Behind each window of a UV-C lamp module, four tubes send half their light the wrong way. Design the piece that turns it back, at 320 a year.

Datum is the point on the module's floor at half the module's height, behind the middle of the tube group's width. The tubes are 15 mm thick, spaced 30 mm apart, with their axes about 56 mm above the floor. The window in front is 135 mm wide and 340 mm long. The tubes' holders stand on the piece and are screwed down through it at 15 and 45 mm to each side, 155 mm up from the datum. One more screw is available on the centre line, 155 mm down.

A ballast begins 72 mm to one side. Holder bodies begin 188 mm up, the glass lies just over 70 mm above the floor, and fan air must flow along the tubes. The light is at 254 nm. There is no load but vibration.

The surface matters most. Paint absorbs 254 nm light and bare polished aluminium reflects it, so I use nearly pure 1050 sheet and polish it. With no load to carry, 0.5 mm is enough, and the piece weighs about 125 g.

It is a trough, laser-cut and folded twice. The floor is 110 mm wide, which takes in the outer tubes' 105 mm. The walls are bent up by 79° and so lean outward by 11°. At the rim they are about 138 mm apart, just wider than the 135 mm window, so they guide light to its edges without showing in it. The rim reaches 69.4 mm from the middle, which leaves 2.6 mm to the ballast, and stands 68 mm high, under the glass.

The length is 372 mm, ending 2 mm short of the holders' bodies. Both ends stay open for the air. Four 4.5 mm holes share the holders' screws, and a fifth holds the other end.

The model, in CadQuery:

```python
"""Reflector."""

import math
import cadquery as cq

CLEAR = {3: 3.4, 4: 4.5, 5: 5.5, 6: 6.6, 8: 9, 10: 11, 12: 13.5, 16: 17.5}
BAR_DZ = 155
REFLECTOR_W, REFLECTOR_L, REFLECTOR_T, REFLECTOR_WALL, REFLECTOR_ANGLE = 110, 372, 0.5, 68, 79
BEND_R = 1
TUBES = 4
TUBE_PITCH = 30


def bend_point(radius, angle, wall=0):
    """A point of the bend's section, angle degrees round from its start, then wall further along the tangent."""
    a = math.radians(angle)
    return (
        REFLECTOR_W / 2 + radius * math.sin(a) + wall * math.cos(a),
        REFLECTOR_T + BEND_R - radius * math.cos(a) + wall * math.sin(a),
    )


TUBE_ROW = [(k - (TUBES - 1) / 2) * TUBE_PITCH for k in range(TUBES)]

outer = BEND_R + REFLECTOR_T

reflector = (
    cq.Workplane("XZ")
    .moveTo(0, 0)
    .lineTo(REFLECTOR_W / 2, 0)
    .threePointArc(bend_point(outer, REFLECTOR_ANGLE / 2), bend_point(outer, REFLECTOR_ANGLE))
    .lineTo(*bend_point(outer, REFLECTOR_ANGLE, REFLECTOR_WALL))
    .lineTo(*bend_point(BEND_R, REFLECTOR_ANGLE, REFLECTOR_WALL))
    .lineTo(*bend_point(BEND_R, REFLECTOR_ANGLE))
    .threePointArc(bend_point(BEND_R, REFLECTOR_ANGLE / 2), (REFLECTOR_W / 2, REFLECTOR_T))
    .lineTo(0, REFLECTOR_T)
    .close()
    .extrude(REFLECTOR_L / 2, both=True)
)
reflector = reflector.union(reflector.mirror("YZ"))

holes = (
    cq.Workplane("XY")
    .pushPoints([*[(x, BAR_DZ) for x in TUBE_ROW], (0, -BAR_DZ)])
    .circle(CLEAR[4] / 2)
    .extrude(REFLECTOR_T)
)

result = reflector.cut(holes)
```
